A vacuum ejector hangs on the front of a carton gripper and needs protection from knocks; people work beside it, so no sharp edges. Datum: the middle of the ejector's lower edge where it meets the gripper's body; y up, z forward.

The ejector fills x = ±55, y = 0 to 104, z = 0 to 48.5. Screw heads on its top reach y = 109.5. A white bracket 142 mm wide stands behind it and should not show past the sides. M3 threads for fixing are at x = ±40, z = 24 in the underside, and at x = 0, y = 8.5 in the front. The held carton's top is at y = -6.8 and must not be touched, not even by screw heads of 1.7 mm. The back stays open for air and lead. The ejector's switches are reached by taking this part off. Indoors, 0 to 45 °C. Quantity: 400 a year.

At 400 a year a bent tray needs no mould: 1.5 mm 5052 sheet, laser cut, four sides bent up, tumbled to round the edges and powder coated white. It is 144 mm wide, 1 mm past the bracket on each side, 122 mm high and 50 mm deep. That depth puts the front sheet on the ejector's face at 48.5 mm.

The lower side lies against the ejector's underside, so its outer face is at y = -1.5. With the screw heads 3.6 mm remain to the carton. The upper side clears the screws on the ejector by 9.5 mm.

The bends have 1.5 mm inside radius. Each side stops short of the corner, which stays open, so nothing is welded. Three 3.4 mm holes take the screws: two in the lower side and one low in the front.

The part in FreeCAD (millimetres):

```python
"""Gripper cover."""

import FreeCAD as App
import Part
from FreeCAD import Vector

CLEAR = {2.5: 2.9, 3: 3.4, 4: 4.5, 5: 5.5, 6: 6.6, 8: 9, 10: 11}
COVER = (144, 122, 50)  # width, height, depth
COVER_SHEET = 1.5
COVER_SCREW_HEIGHT = 10
COVER_SCREWS = (80, 24)  # under the cover: spacing, distance from the gripper's body


def make_rounded_block(across, along, bottom, top, radius):
    """A block along y, centred on the z axis, with its two long bottom edges rounded."""
    block = Part.makeBox(across, along, top - bottom, Vector(-across / 2, -along / 2, bottom))
    edges = [
        e for e in block.Edges
        if abs(e.CenterOfMass.z - bottom) < 1e-6 and abs(abs(e.CenterOfMass.x) - across / 2) < 1e-6
    ]
    return block.makeFillet(radius, edges)


def make_channel(across, along):
    """A sheet bent up along both sides, open at its ends."""
    depth, t = COVER[2], COVER_SHEET
    outside = make_rounded_block(across, along, 0, depth, 2 * t)
    inside = make_rounded_block(across - 2 * t, along, t, depth, t)
    return outside.cut(inside)


def make_gripper_cover():
    """A tray of bent sheet, drawn from the middle of its front's outer face: y runs down, z back to the gripper's body."""
    (width, height, depth), t = COVER, COVER_SHEET
    sides = make_channel(width, height - 4 * t)
    ends = make_channel(height, width - 4 * t).rotated(Vector(0, 0, 0), Vector(0, 0, 1), 90)
    cover = sides.fuse(ends).removeSplitter()

    holes = [Part.makeCylinder(CLEAR[3] / 2, 3 * t, Vector(0, height / 2 - COVER_SCREW_HEIGHT, -t))]
    for x in (-COVER_SCREWS[0] / 2, COVER_SCREWS[0] / 2):
        start = Vector(x, height / 2 - 2 * t, depth - COVER_SCREWS[1])
        holes.append(Part.makeCylinder(CLEAR[3] / 2, 3 * t, start, Vector(0, 1, 0)))
    return cover.cut(holes)


result = make_gripper_cover()
Part.show(result)
```
